Cover the travel chain on the outside of a bridge carriage. Datum: the wheel axle's centre, and the outer wall of the wheel box for distances outward.

The chain runs level to the rear. It reaches 102 mm round the axle and 60 mm round the motor shaft, which sits 989 to 1,011 mm behind. It lies 28 to 51 mm out from the wall, and shaft ends reach 94 mm. The gearmotor's case comes out 25 mm and its shelf 30 mm; its motor flange starts 125 mm above axle height, a cam plate 115 mm below. The wall ends 70 to 90 mm above axle height and about 700 mm behind the axle; beyond that the chain's back is open. Hall columns limit us to 180 mm out.

Two M8 bolts, in 12 mm thick tabs that hang from the wall, hold the guard at axle height, 370 and 630 mm behind the axle, through spacers of 10 mm bore welded to its back, which end 100 mm out. People will lean on it: allow 300 N at one end. It gets splashed with sludge. 24 a year.

A shallow lid folded from one sheet covers the chain's face and all four edges. It is 1,230 mm long, 224 mm high and 66 mm deep, in 2 mm S235, laser-cut and bent, with two flat bars welded across its back.

The folded edges make it stiff. 300 N at the end, 485 mm beyond the nearer bolt, is 145 N m: about 29 MPa in the folded section, but far past yield in a flat sheet. The face alone is too weak at the bolts, though: the nearer spacer, 20 mm across, bears on the middle of it with 300 × 745 / 260 = 860 N, which puts about 450 MPa in 2 mm sheet that yields at 235 MPa. So a 60 × 8 mm flat bar, 215 mm long to clear the bends, is welded across the back at each bolt, from edge to edge. The spacer goes through a 21 mm hole in the bar, which lets it keep its length, and is welded to the bar all round. The bar takes 860 × 220 / 4 = 47 N m on the 39 mm of width beside the hole, at about 114 MPa. It stands 41 mm clear of the chain. Inside, the chain has 8 mm above and below and 11 mm at the front, with 42 mm at the rear once the motor is fully back.

The edges stop 36 mm from the wall, 11 mm clear of the gearmotor and 6 mm clear of its shelf. About 8 mm of the chain's inner side stays uncovered there. A hand fits through that 36 mm gap, or up from below the wall, and can be drawn in where the chain meets the sprockets, so the guard isn't safe on its own. It can't close its own back, as it goes on over the chain from outside. The carriage's designer is asked for a fixed 2 mm back plate in two parts, with no opening over 6 mm. The front part lies 18 to 20 mm out, 6 mm clear of the tabs and 8 mm clear of the chain, and ends 845 mm behind the axle, just ahead of the shelf. It is split at axle height, to go round the axle and the spacers, and its rim turns out to 32 mm, 4 mm short of the guard's edges. The rear part goes on the gearmotor, to follow it when the chain is tightened, and laps the front part by 30 mm, as the gearmotor moves 22 mm. Above and behind the chain it lies 30 to 32 mm out, so that it slides past the guard's edges with 4 mm to spare; below, the shelf closes the gap to 6 mm. Until both parts are fitted, the chain mustn't run. The corners are left open, which saves welding and lets water out. Two 11 mm holes take the bolts.

CAD program (build123d, mm):

```python
"""Chain guard. The origin is the middle of its outer face: at axle height, 500 mm behind the axle and 102 mm out from the wall. X points outward, Y along the chain, Z up."""

from functools import cache
from build123d import *

SIDES = (-1, 1)
CLEAR = {4: 4.5, 6: 6.6, 8: 9, 10: 11, 12: 14, 14: 16, 16: 18, 20: 22}
GUARD_Y = (-1115, 115)
GUARD_H = 224
GUARD_DEPTH = 66
GUARD_BOLTS = 260
BACK_BAR = (8, 60, 215)  # thickness, width, length; carries the spacer's load from the face to the edges
SPACER_HOLE = 21  # the 20 mm spacer goes through the bar to the face, and is welded to the bar
COVER_T = 2
PLANES = {"X": Plane.YZ, "Y": Plane.ZX, "Z": Plane.XY}
CUT = Mode.SUBTRACT


def both(half):
    return (-half, half)


def boss(d, axis, start, end, at=((0, 0),), mode=Mode.ADD):
    """Cylinders along an axis; at is on the next two axes (X: y, z; Y: z, x; Z: x, y)."""
    with BuildSketch(PLANES[axis].offset(start), mode=Mode.PRIVATE) as outline:
        with Locations(*at):
            Circle(d / 2)
    extrude(outline.sketch, end - start, mode=mode)


def holes(d, axis, start, end, at=((0, 0),)):
    boss(d, axis, start, end, at, CUT)


def folded(path, t, r, axis, start, end):
    """Sheet folded along a path of its middle, with inside radius r."""
    points = [Vector(p) for p in path]
    ways = [(b - a).normalized() for a, b in zip(points, points[1:])]
    turns = list(zip(points, ways[:1] + ways, ways + ways[-1:]))
    skin = {s: [p + Vector(0, 0, s).cross(a + b) * (t / 2 / (1 + a.dot(b))) for p, a, b in turns] for s in SIDES}
    with BuildSketch(PLANES[axis].offset(start), mode=Mode.PRIVATE) as outline:
        Polygon(*skin[-1], *reversed(skin[1]), align=None)
        for s in SIDES:
            for corner, (_, a, b) in list(zip(skin[s], turns))[1:-1]:
                fillet(outline.vertices().sort_by_distance(corner)[0], r if a.cross(b).Z * s > 0 else r + t)
    extrude(outline.sketch, end - start, dir=PLANES[axis].z_dir)


@cache
def make_chain_guard():
    with BuildPart() as p:
        t, y, z = COVER_T, (GUARD_Y[1] - GUARD_Y[0] - COVER_T) / 2, (GUARD_H - COVER_T) / 2
        folded([(-z, -GUARD_DEPTH), (-z, -t / 2), (z, -t / 2), (z, -GUARD_DEPTH)], t, t, "Y", *both(y - 2.5 * t))
        folded([(-GUARD_DEPTH, -y), (-t / 2, -y), (-t / 2, y), (-GUARD_DEPTH, y)], t, t, "Z", *both(z - 2.5 * t))
        bolts = [(y, 0) for y in both(GUARD_BOLTS / 2)]
        with Locations(*[(-t - BACK_BAR[0] / 2, *at) for at in bolts]):
            Box(*BACK_BAR)
        holes(SPACER_HOLE, "X", -t - BACK_BAR[0], -t, bolts)
        holes(CLEAR[10], "X", -t, 0, bolts)
    return p.part


result = make_chain_guard()
```
